Job: close the far end of a hinge axle in a load-carrying exoskeleton, and clamp the hinge's bearings.

The hinge is a tongue between two fork cheeks. Measured along the axle from the outer face of the last bearing's inner ring, with its 0.3 mm sealing washer in place:

- 0 to 1 mm: free gap
- 1 to 11 mm: fork cheek, bored 26 mm, with a round end of 32 mm radius
- The axle, 20 mm in diameter, ends at 5.5 mm. It has an M8 thread in its end.
- The inner ring's face is 20 mm inside and 29 mm outside.

The cap must press on the inner ring, never on the axle's end. It carries the axle in the cheek, up to 8.5 kN across the axle, and keeps the cheek from spreading outward. An M8 × 16 cap screw pulls it in with up to 15 kN, and its head must not stand out. The hinge swings; the cap stays with the fork. Fifty a year.

Everything here is round, so the cap is turned from 7075 bar, with collar and bore in one chucking to keep them concentric.

The collar is 25.96 mm across and 11 mm long, and slides into the cheek. Its end presses on the inner ring. The 20 mm bore is 6 mm deep while the axle reaches in only 5.5 mm, so half a millimetre stays free and the screw's pull goes into the bearings. About 4 mm of full contact carries the 8.5 kN at roughly 100 MPa.

Between bore and screw head stands a 5 mm web. Under a 13 mm head, 15 kN shears it at 73 MPa. The head sinks 8 mm into a boss, flush with the top.

A 62 mm rim lies on the cheek's outside and keeps it from spreading. It is only 4 mm thick, with the full 8 mm kept for the boss round the screw.

The model, in build123d:

```python
"""Large axle cap."""

import math
from collections import namedtuple
from functools import cache
from build123d import *

def sin(degrees):
    return math.sin(math.radians(degrees))


def cos(degrees):
    return math.cos(math.radians(degrees))


Hinge = namedtuple("Hinge", "name bearing bore outside width cup seat ring waist tube collar half radius flange stop shield shims")
LARGE = Hinge("Large", "32004", 20, 42, 15, 12, 15, 29, 36, 24, 26, 32, 32, 62, 26.5, 0.3, 0.5)  # tapered rollers back to back, 27 kN static against 8.5 kN
SIDE_GAP, CHEEK, FLANGE, FLANGE_RIM = 1, 10, 8, 4
AXLE_TIP = 6
CAP_WEB = 5
LEAD = 0.4
PLAY = 0.04
Z = Vector(0, 0, 1)
CUT = Mode.SUBTRACT
CLEAR = {3: 3.4, 4: 4.5, 5: 5.5, 6: 6.6, 8: 9}
HEAD = {3: 5.5, 4: 7, 5: 8.5, 6: 10, 8: 13}


def rounded(before, corner, after):
    """Start, middle and end of the arc in a corner (u, v, radius)."""
    p, r = Vector(corner[:2]), corner[2] if len(corner) > 2 else 0
    if not r:
        return p, None, p
    a, b = (Vector(before[:2]) - p).normalized(), (Vector(after[:2]) - p).normalized()
    half = a.get_angle(b) / 2
    run = r * cos(half) / sin(half)
    return p + a * run, p + (a + b).normalized() * (r / sin(half) - r), p + b * run


def face_of(arcs):
    edges = []
    for (start, middle, end), following in zip(arcs, arcs[1:] + arcs[:1]):
        if middle is not None:
            edges.append(Edge.make_three_point_arc(start, middle, end))
        if (following[0] - end).length > 1e-6:
            edges.append(Edge.make_line(end, following[0]))
    return Face(Wire(edges))


def outline(corners):
    """A sketch through corners (u, v) or (u, v, radius)."""
    return face_of([rounded(corners[k - 1], c, corners[(k + 1) % len(corners)]) for k, c in enumerate(corners)])


def turned(profile, mode=Mode.ADD):
    """Revolves a profile of (diameter, z) about z."""
    revolve(Plane.XZ * outline([(c[0] / 2, *c[1:]) for c in profile]), Axis.Z, mode=mode)


def holes(places, way, *steps, lead=0):
    """Stepped holes, each step (diameter, depth), from each place along way."""
    profile, top = [(0, 0)], 0
    for d, depth in steps:
        profile += [(d / 2 + lead, 0), (d / 2, lead)] if lead and not top else [(d / 2, top)]
        profile.append((d / 2, top := depth))
    cutter = Solid.revolve(Plane.XZ * outline([*profile, (0, top)]), 360, Axis.Z)
    add([Plane(place, z_dir=way) * cutter for place in places], mode=CUT)


def counterbored(places, way, m, sunk, depth):
    holes(places, way, (HEAD[m] + 1, sunk), (CLEAR[m], depth))


def flange_profile(h, seat):
    """A thin rim on the cheek, round a boss."""
    rim, boss = seat + FLANGE_RIM, h.collar + 2
    return [(h.flange - 2, seat), (h.flange, seat + 1), (h.flange, rim - 1), (h.flange - 2, rim), (boss + 4, rim), (boss, seat + FLANGE), (0, seat + FLANGE)]


def axle_cap_profile(h):
    seat, collar = SIDE_GAP + CHEEK, h.collar - PLAY
    return [(0, 0), (collar - 1, 0), (collar, 0.5), (collar, seat), *flange_profile(h, seat)]


@cache
def make_axle_cap(h):
    """Its screw clamps the inner rings and the tube between them against the axle's collar."""
    with BuildPart() as p:
        turned(axle_cap_profile(h))
        holes([(0, 0, 0)], Z, (h.bore, AXLE_TIP), lead=LEAD)
        counterbored([(0, 0, SIDE_GAP + CHEEK + FLANGE)], -Z, 8, FLANGE, FLANGE + CAP_WEB)
    return p.part


result = make_axle_cap(LARGE)
```
